To keep a washing robot from driving over its own water hose, an arm that turns freely above the deck leads the hose out past the tracks. The hub is ready; we need the arm.

Distances are from the vertical turning axis, heights from the arm's centre line. The hub has a square spigot, 20.7 mm, from 16 to 61 mm, with M4 threads from below at 28 and 50 mm. The hose is 14 mm across. It leaves its fitting at 72 mm, pointing outward, 32.5 mm above the centre line. It should run protected to the tip and curve gently on the way. The farthest corner of the tracks is 572 mm from the axis.

The hose hangs on the tip with 30 N, and someone will lean on it with 100 N. Sun, water and knocks; 200 a year.

A closed tube can be arm and hose guide in one. I take 25 mm square tube with 2 mm walls in 6063-T6. Its 21 mm inside fits the spigot and leaves the hose free to slide. It is sawn, milled, drilled and anodised.

It runs from 16 to 630 mm, so the hose drops 58 mm beyond the worst track corner.

The hose enters from above through a slot 16 mm wide, from 115 to 220 mm. Starting there gives it room to come down from its fitting without a kink. Only the top wall is cut. Two 4.5 mm holes underneath take the hub's screws.

A 0.4 mm chamfer on the edges of tip and slot would spare hands, but the tip's would still chafe through the hose that hangs and slides over it. So the tip's wall is rounded 0.9 mm inside and out, which makes its 2 mm almost a half circle, and the slot's edges 0.5 mm, ahead of anodising.

The slot is the weak place. Where it reaches full width, at 123 mm, a person's 100 N on top of the hose's 30 N makes 65.9 N m, and the section left has 748 mm³ at its top edge: 88 MPa, well inside the alloy's strength. The hose alone makes 20 MPa and bends the tip by about 2 mm.

The part in CadQuery (millimetres):

```python
"""Boom."""

import cadquery as cq

CLEAR = {3: 3.4, 4: 4.5, 5: 5.5, 6: 6.6, 8: 9}  # clearance holes, ISO 273
TUBE, TUBE_WALL = 25, 2  # square tube: side and wall
BOOM_L = 630
BOOM_SLOT = (115, 220, 16)
TIP_R, SLOT_R = 0.9, 0.5  # the hose hangs and slides over these edges; two tip radii must stay under the wall
HUB_NOSE = 16
HUB_SCREWS = (28, 50)


def square_tube(x0, x1):
    return (
        cq.Workplane("YZ", origin=(x0, 0, 0))
        .rect(TUBE, TUBE)
        .rect(TUBE - 2 * TUBE_WALL, TUBE - 2 * TUBE_WALL)
        .extrude(x1 - x0)
    )


start, end, width = BOOM_SLOT
slot = cq.Workplane("XY").center((start + end) / 2, 0).slot2D(end - start, width).extrude(TUBE)
screw_holes = (
    cq.Workplane("XY")
    .pushPoints([(x, 0) for x in HUB_SCREWS])
    .circle(CLEAR[4] / 2)
    .extrude(-TUBE)
)

boom = square_tube(HUB_NOSE, BOOM_L).cut(slot).cut(screw_holes)
boom = boom.faces(">X").edges().fillet(TIP_R)

# the slot's edges above and below the top wall, without the short ones across it
middle = (TUBE - TUBE_WALL) / 2
boom = (
    boom.edges()
    .filter(lambda e: start - 1 < e.Center().x < end + 1 and abs(e.Center().z - middle) > TUBE_WALL / 4)
    .fillet(SLOT_R)
)

result = boom
```
